- Body of a pan-tilt camera head, outdoors in rain.
- Datum: where the tilt axis (x) crosses the upright pan axis (z); y is forward, in mm.
- Below: a pan spindle with a 50 mm flange at z -118, a 25 mm stub that rises 19 above it for a lock nut 9 high, and a 4 mm dowel at y 19 that stands 6 up.
- Both ends, x ±68: side plates with the tilt bearings. M4 at (y, z) (-106, -111), (66, -111), (87, -8), (53, 56), (-28, 65), (-102, 28); 4 mm dowels at (66, -80), (-68, 56).
- Inside: drive and circuit board, y -106 to 60, z -103 to 35.
- Two plugs from the spindle go into the board at (y, z) (-52, -84) and (-52, -45), through the open end at x -68 before its side plate is on.
- Behind: a service opening round x 0, z -74, under a 56 mm square plate with a gasket and four M2.5 screws, 23.5 mm to each side of its middle. The air inside must breathe.
- Twist at the spindle: up to 20 N m.
- 60 a year.

Everything here runs along x: walls, screw ribs and dowel ribs. So I take a profile of 6063-T6, saw it to 136 mm and machine only faces and holes. Milling it from a block would turn most of the block into chips.

The wall is 4 mm. Round ribs of 11 mm diameter carry the M4 threads and the dowels at both ends. For the second end the piece stands on pins in the first end's dowel holes, which keeps both bearings in line.

The floor thickens to 8 mm round the spindle. At 20 N m the dowel presses with 20 / 0.019 = 1,050 N over 4 x 6 mm, or 44 MPa. Stub and nut fit: 8 + 9 = 17 of 19 mm.

The back has a 36 mm square service window, four M2.5 threads for its plate and a hole for an M8 breather. The window doesn't serve the plugs: it ends at z -56, below the upper one, and both sit far to its side. They go in through the open end at x -68.

The part in FreeCAD (millimetres):

```python
"""Head housing."""

import math
import FreeCAD as App
import Part
from FreeCAD import Vector


def grid(u, v, centre=(0, 0)):
    """Four points, u and v to each side of a centre."""
    return [(centre[0] + i * u, centre[1] + j * v) for i in (1, -1) for j in (-1, 1)]


def both_sides(half):
    """Corners or points of one half, completed by their mirror image."""
    return [*half, *[(-c[0], *c[1:]) for c in reversed(half) if c[0]]]


PITCH = {2.5: 0.45, 3: 0.5, 4: 0.7, 5: 0.8, 6: 1, 8: 1.25, 12: 1.75}
TOWER_TOP = 600
HEAD_FLOOR = 81
FLOOR_T = 8
DOWEL_R = 19
TILT_Z = 799
HEAD_X = 68
HEAD_WALL = 4
HEAD_BOTTOM, HEAD_BACK = TOWER_TOP + HEAD_FLOOR - TILT_Z, -113
HEAD = [(HEAD_BACK, HEAD_BOTTOM, 10), (73, HEAD_BOTTOM, 12), (73, -61, 6), (94, -33, 60), (94, 72, 74), (-37, 72, 60), (-93, 56, 6), (-108, 38, 5), (HEAD_BACK, -6, 5)]
SIDE_SCREWS = [(-106, -111), (66, -111), (87, -8), (53, 56), (-28, 65), (-102, 28)]
SIDE_PINS = [(66, -80), (-68, 56)]
SERVICE_Z = -74
SERVICE_SCREWS = grid(23.5, 23.5)
VENT_AT = (55, -98)


def side(x, at):
    """Points (y, z) at a given x."""
    return [Vector(x, y, z) for y, z in at]


def figure(corners, inset=0):
    """A solid across the head through anticlockwise corners (y, z, radius), drawn inset smaller all round."""
    points = side(-HEAD_X, [c[:2] for c in corners])
    turns = []
    for k, corner in enumerate(corners):
        come = (points[k] - points[k - 1]).normalize()
        go = (points[(k + 1) % len(points)] - points[k]).normalize()
        turn = math.atan2(come.cross(go).x, come.dot(go))
        size = corner[2] if len(corner) > 2 else 0
        tip = points[k] + (Vector(0, -come.z, come.y) - come * math.tan(turn / 2)) * inset
        radius = max(size - math.copysign(inset, turn), 0) if size else 0
        run = radius * math.tan(abs(turn) / 2)
        start, end = tip - come * run, tip + go * run
        chord = (start + end) * 0.5
        c = math.cos(turn / 2)
        turns.append((start, chord + (tip - chord) * (c / (1 + c)), end))
    edges = []
    for k, (start, middle, end) in enumerate(turns):
        edges.append(Part.LineSegment(turns[k - 1][2], start).toShape())
        if (end - start).Length > 1e-6:
            edges.append(Part.Arc(start, middle, end).toShape())
    return Part.Face(Part.Wire(edges)).extrude(Vector(2 * HEAD_X, 0, 0))


def discs(d, at, run):
    """Cylinders of diameter d from each point along the vector run."""
    return [Part.makeCylinder(d / 2, run.Length, p, run) for p in at]


def tapped(d, at, run):
    """Blind threads along the vector run; the drill goes two pitches further."""
    drill = run * ((run.Length + 2 * PITCH[d]) / run.Length)
    return discs(d, at, run) + discs(round(d - PITCH[d], 2), at, drill)


# The housing's wall, with a rib for each side screw and dowel, and a thick floor round the spindle
ribs = discs(11, side(-HEAD_X, SIDE_SCREWS + SIDE_PINS), Vector(2 * HEAD_X, 0, 0))
floor = figure(both_sides([(38, HEAD_BOTTOM), (26, HEAD_BOTTOM + FLOOR_T, 5)]))
room = figure(HEAD, HEAD_WALL).cut(ribs + [floor])
housing = figure(HEAD).cut(room).removeSplitter()

for way in (1, -1):
    housing = housing.cut(tapped(4, side(way * HEAD_X, SIDE_SCREWS), Vector(-way * 10, 0, 0)))
    housing = housing.cut(discs(4, side(way * HEAD_X, SIDE_PINS), Vector(-way * 9, 0, 0)))

up = Vector(0, 0, FLOOR_T)
housing = housing.cut(discs(25, [Vector(0, 0, HEAD_BOTTOM)], up) + discs(4, [Vector(0, DOWEL_R, HEAD_BOTTOM)], up))

window = Part.makeBox(36, HEAD_WALL, 36, Vector(-18, HEAD_BACK, SERVICE_Z - 18))
window = window.makeFillet(5, [e for e in window.Edges if e.BoundBox.YLength > HEAD_WALL / 2])
inward = Vector(0, HEAD_WALL, 0)
screws = discs(2.5, [Vector(u, HEAD_BACK, SERVICE_Z + v) for u, v in SERVICE_SCREWS], inward)
vent = discs(8, [Vector(VENT_AT[0], HEAD_BACK, VENT_AT[1])], inward)
housing = housing.cut([window] + screws + vent)

result = housing.removeSplitter()
Part.show(result)
```
